- One of two parallel lower rails in the open frame of a small solar robot. They tie the two axles together and carry the circuit boards.
- Datum: the front rib's mid-plane, with distances toward the tail positive.
- Ribs, 1.5 mm thick, stand at 0 and 114 mm. Board lugs of the same sheet stand at 1.5 and 91.5 mm. Their holes will be cut to suit the rail, with 0.05 mm of gap a side.
- The boards lie on the rails' crowns. Their plugs stand from -16 to 17 mm and from 74 to 107 mm.
- Load: a thumb pressing a plug home, 10 N shared by both rails, anywhere along them, with no lasting bend.
- Dry rooms and terraces; stays in view and must not rust.
- 20 a year.

The rail must thread through two ribs and two lugs, so it is a plain straight rod with no head or step. Stainless 304 stays bright. The rail is brazed to the ribs and lugs, which leaves about 205 MPa of yield.

Diameter follows from the thumb. Midway between the ribs, 5 N on one rail gives 5 x 114 / 4 = 143 N mm if the ends are taken as free to turn. In 2.4 mm rod that is 143 / 1.36 = 105 MPa, half of yield. In 1.6 mm wire it would be 354 MPa, and the rail would stay bent.

The rod is 137 mm long. It starts 21 mm ahead of the front rib, so that the foremost plugs at -16 mm still have a rail beneath them. At the back it ends 2 mm past the rear rib's mid-plane, which leaves a little rod for the braze to run round.

It is straightened and cut on the wire bender. Both ends are then deburred, since the holes leave a burr only 0.05 mm a side; it needs no further machining.

CAD program (build123d, mm):

```python
"""Keel rail. It runs along y, with the tail toward +y; the front rib's mid-plane is at y = -34."""

from build123d import *

KEEL_D = 2.4
KEEL_ENDS = (-55.0, 82.0)


def keel_rail_path():
    return [(0, y, 0) for y in KEEL_ENDS]


points = keel_rail_path()
d = KEEL_D
radius = None

points = [Vector(point) for point in points]
with BuildPart() as rod:
    with BuildLine() as centre:
        if len(points) > 2:
            FilletPolyline(*points, radius=radius)
        else:
            Line(*points)
    with BuildSketch(Plane(points[0], z_dir=points[1] - points[0])) as section:
        Circle(d / 2)
    sweep(section.sketch, centre.line)

result = rod.part
```
